Slings carry a patient's leg between two steel tubes. Each sling strap ends in a bought cam buckle, and this part holds one buckle on the outer side of its tube.

- Tube: steel, 22 mm outside.
- Buckle: flat back, 36 mm wide, reaching from 6 to 31 mm above the tube's axis, with its back 13 mm out from that axis.
- Buckle threads: two M3, 16 mm apart, 16 mm above the axis. The screws enter from the tube's side.
- Strap pull: up to 75 N toward the leg, 26 mm above the axis.
- Wiped with disinfectant.
- Six on each machine, 2,400 a year.

The buckle's back lies 13 mm from the tube's axis and the tube's side 11 mm, so a flat 2 mm plate fills the gap exactly. It is laser-cut from S235, with no bend, and welded to the tube. Bare S235 would rust under disinfectant, so plate and tube are painted together after welding.

The plate is 30 × 23 mm. Its lower edge lies 1 mm below the tube's axis, just past the line where plate and tube touch, so a weld can run along it. Its top is 22 mm above the axis, 6 mm beyond the screws.

Two 3.4 mm holes take the M3 screws. At 16 mm height their heads clear the top of the tube by about 2 mm.

The strap bends the plate where it leaves the tube: 75 × 26 = 1,950 N mm. A section of 30 × 2 mm has 20 mm³, so the stress is 98 MPa, well under the yield of 235. The corners have a 2 mm radius, because hands and webbing pass over them.

The part in build123d (millimetres):

```python
"""Buckle seat, drawn flat: x runs along the tube, y is the height above the tube's axis, z goes through the plate."""

from build123d import *

SIDES = (-1, 1)  # the two screws, either way along the tube
SEAT = (30, 23, 2)  # the plate that carries a buckle
SEAT_SCREWS = (8, 16)
CLEARANCE = {2: 2.4, 3: 3.4, 4: 4.5, 5: 5.5}

width, height, thick = SEAT
with BuildPart() as seat:
    with BuildSketch():
        with Locations((0, height / 2 - 1)):
            RectangleRounded(width, height, 2)
        with Locations(*[(side * SEAT_SCREWS[0], SEAT_SCREWS[1]) for side in SIDES]):
            Circle(CLEARANCE[3] / 2, mode=Mode.SUBTRACT)
    extrude(amount=thick)

result = seat.part
```
